A servo reads its output angle with a potentiometer under the output shaft. A small link between the two is needed, 50,000 a year. Any play in it becomes a position error.

Heights are from the potentiometer's upper face:

- Potentiometer shaft: 3 mm across, ending at 1.7, with a flat 0.8 mm deep from 0.2 up.
- Output shaft: a 4.8 mm bore from its end at 0.5 up to 2.7, then a slot 3 × 1.5 mm with round ends, up to 4.3.
- At neutral the flat faces along the slot's length.
- The link is pushed into the output shaft first, then the potentiometer into the link, both by hand from below.
- It must not touch the potentiometer's body.
- It turns half a turn back and forth and carries only the potentiometer's friction.

The load is tiny and the play is what matters. A plain tab needs clearance to enter: 0.05 mm a side, acting 0.7 mm from the axis, would let it turn about 4° either way. Crush ribs solve this. Four on the tab and four in the socket stand 0.045 mm into the mating faces, in opposed pairs, and yield as the parts go together. Their tapered ends lead in.

Acetal suits this: it is slippery and springy, and moulds such small ribs cleanly.

The body is 4.5 mm across and 2.3 mm high, with 0.15 mm a side in the shaft's bore. Its lower face rests on the step where the potentiometer shaft's flat begins, so the body stays 0.2 mm off the potentiometer. The D-shaped socket is 1.6 mm deep, which keeps the shaft's end 0.1 mm clear. The tab is 2.8 × 1.4 mm and 1.6 mm high.

One side of the body is cut back 0.4 mm to a flat. The gate lies there, and its stub cannot rub in the bore.

The part in CadQuery (millimetres):

```python
"""Coupler. Turns the potentiometer with the output shaft

z = 0 is the body's lower face, 0.2 above the potentiometer's upper face.
"""

import math
import cadquery as cq

DRAFT = 0.5
FIT, LEAD_IN = 0.1, 0.3  # clearance on the socket's diameter; chamfers of body and tab
BREAK = 0.1  # sizes the chamfer at the socket's mouth, and how far the ribs stop short
TAB_L = 2.8
TAB_W = 1.4
TAB_H = 1.6
SLOT_W = 1.5
CRUSH_R, CRUSH, TAB_RIB_PITCH, SOCKET_RIB_PITCH, BACK_RIB_ANGLE = 0.25, 0.045, 1.2, 1.8, 135  # opposed ribs that take the play out of both ends of the coupler
GATE_SINK = 0.4
POT_SHAFT_D = 3
POT_FLAT = 0.8
COUPLER_D = 4.5
COUPLER_H = 2.3
COUPLER_SOCKET_H = 1.6


def polar(r, degrees):
    return r * math.cos(math.radians(degrees)), r * math.sin(math.radians(degrees))


def up(z):
    return cq.Workplane("XY", origin=(0, 0, z))


def down(z):
    return cq.Workplane(cq.Plane((0, 0, z), (1, 0, 0), (0, 0, -1)))


def crush_rib(height):
    """With a tapered end to lead in."""
    return (
        cq.Workplane("XZ")
        .polyline([(0, 0), (CRUSH_R, 0), (CRUSH_R, height - 0.3), (CRUSH_R / 2, height), (0, height)])
        .close()
        .revolve(360, (0, 0), (0, 1))
        .val()
    )


def flatted(d, flat, height, angle=0):
    """A round with one flat, with draft on all its sides."""
    x = d / 2 - flat
    beyond_flat = (
        cq.Workplane("XZ")
        .polyline([(x, 0), (d, 0), (d, height), (x - height * math.tan(math.radians(angle)), height)])
        .close()
        .extrude(d, both=True)
    )
    return cq.Workplane("XY").circle(d / 2).extrude(height, taper=angle).cut(beyond_flat)


on_flat = [(POT_SHAFT_D / 2 - POT_FLAT - CRUSH + CRUSH_R, side * SOCKET_RIB_PITCH / 2) for side in (-1, 1)]
on_back = [polar(POT_SHAFT_D / 2 - CRUSH + CRUSH_R, side * BACK_RIB_ANGLE) for side in (-1, 1)]

tab_rib = crush_rib(TAB_H - LEAD_IN - BREAK)
tab_ribs = (
    up(COUPLER_H)
    .rarray(TAB_RIB_PITCH, SLOT_W + 2 * (CRUSH - CRUSH_R), 2, 2)
    .eachpoint(lambda loc: tab_rib.moved(loc))
)
socket_rib = crush_rib(COUPLER_SOCKET_H - 2.5 * BREAK)
socket_ribs = (
    down(COUPLER_SOCKET_H)
    .pushPoints(on_flat + on_back)
    .eachpoint(lambda loc: socket_rib.moved(loc))
)

mouth = POT_SHAFT_D / 2 + FIT
coupler = (
    flatted(COUPLER_D, GATE_SINK, COUPLER_H, DRAFT)
    .faces(">Z").edges().chamfer(LEAD_IN)
    .union(up(COUPLER_H).slot2D(TAB_L, TAB_W).extrude(TAB_H))
    .faces(">Z").edges().chamfer(LEAD_IN)
    .union(tab_ribs)
    .cut(flatted(POT_SHAFT_D + FIT, POT_FLAT, COUPLER_SOCKET_H))
    .edges(cq.selectors.BoxSelector((-mouth, -mouth, -0.1), (mouth, mouth, 0.1), boundingbox=True))
    .chamfer(2 * BREAK)
    .union(socket_ribs)
)

result = coupler
```
